On a telescopic robot arm, a belt loop runs round two rollers that stand out from the side of an aluminium stage. This axle carries one roller.

Distances are from the stage's side face:

- Stage: a pocket 13 mm across and 2 mm deep, with a 6.6 mm hole behind it for an M6 screw through the stage's 42 mm width. At one of the two rollers, pocket and hole are slots, 6 mm longer along the load, to tension the belt.
- Roller: 15 mm wide, with its near rim at 1.5 mm.
- Bearings: two 6900 (10 × 22 × 6 mm), inner rings 13.8 mm across. The first starts at the near rim, and 2 mm separates the two.
- A 12 mm washer under the screw's head closes the outer end.
- The roller must turn freely with the screw fully tight.
- Load: up to 700 N across the roller's bearings, from one side.
- Number needed: 2,000 a year.

One M6 screw has to hold the axle, yet must not squeeze the bearings. I turn a stepped sleeve from C45 and blacken it; the screw clamps the sleeve against the stage.

The collar is 12.95 mm across and 3.5 mm long. It enters the pocket by 2 mm and stands out by 1.5 mm to set the roller's gap. It is smaller than the bearing's 13.8 mm inner ring and touches nothing that turns.

The journal is 9.99 mm across and 14.1 mm long. The bearings and their spacing take 14 mm, which leaves 0.1 mm of float under the washer.

A 6.4 mm bore leaves a wall of only 1.8 mm. The load acts at the middle of the roller, 7.5 mm from the collar: 700 × 7.5 / 81 mm³ = 65 MPa of bending. A screw drawn to 7 kN presses the journal with about 150 MPa, so the joint stays closed and friction holds the axle in its slot. That leaves little margin, hence C45.

The part in FreeCAD (millimetres):

```python
"""Loop axle."""

import FreeCAD as App
import Part
from FreeCAD import Vector

BEARING_FIT = 0.01
RUN = 0.05  # running clearance, taken off the shaft
LEAD = 0.5
BEARING = {"6201": (12, 32, 10, 18.4), "6900": (10, 22, 6, 13.8)}  # bore, outside, width, inner ring
IDLER = {"Traverse": (60, 29, "6201", 8, 2), "Lift": (50, 23, "6900", 6, 11), "Loop": (30, 15, "6900", 6, 2)}
IDLER_GAP = 1.5
AXLE_SPIGOT = 2
AXLE_FLOAT = 0.1  # the screw clamps the axle, not the bearings
AXLE_COLLAR = {"6201": 16, "6900": 13}


def turned(profile):
    """A solid of revolution about z from (diameter, z) corners."""
    points = [Vector(d / 2, 0, z) for d, z in profile]
    face = Part.Face(Part.makePolygon(points + points[:1]))
    return face.revolve(Vector(0, 0, 0), Vector(0, 0, 1), 360)


def axle_length(kind):
    _, _, bearing, _, web = IDLER[kind]
    return IDLER_GAP + 2 * BEARING[bearing][2] + web + AXLE_FLOAT


def axle_profile(kind):
    _, _, bearing, screw, _ = IDLER[kind]
    bore, collar, top, hole = BEARING[bearing][0] - BEARING_FIT, AXLE_COLLAR[bearing] - RUN, axle_length(kind), screw + 0.4
    return [(hole, -AXLE_SPIGOT), (collar - 2 * LEAD, -AXLE_SPIGOT), (collar, LEAD - AXLE_SPIGOT), (collar, IDLER_GAP), (bore, IDLER_GAP), (bore, top - LEAD), (bore - 2 * LEAD, top), (hole, top)]


profile = axle_profile("Loop")

result = turned(profile)
Part.show(result)
```
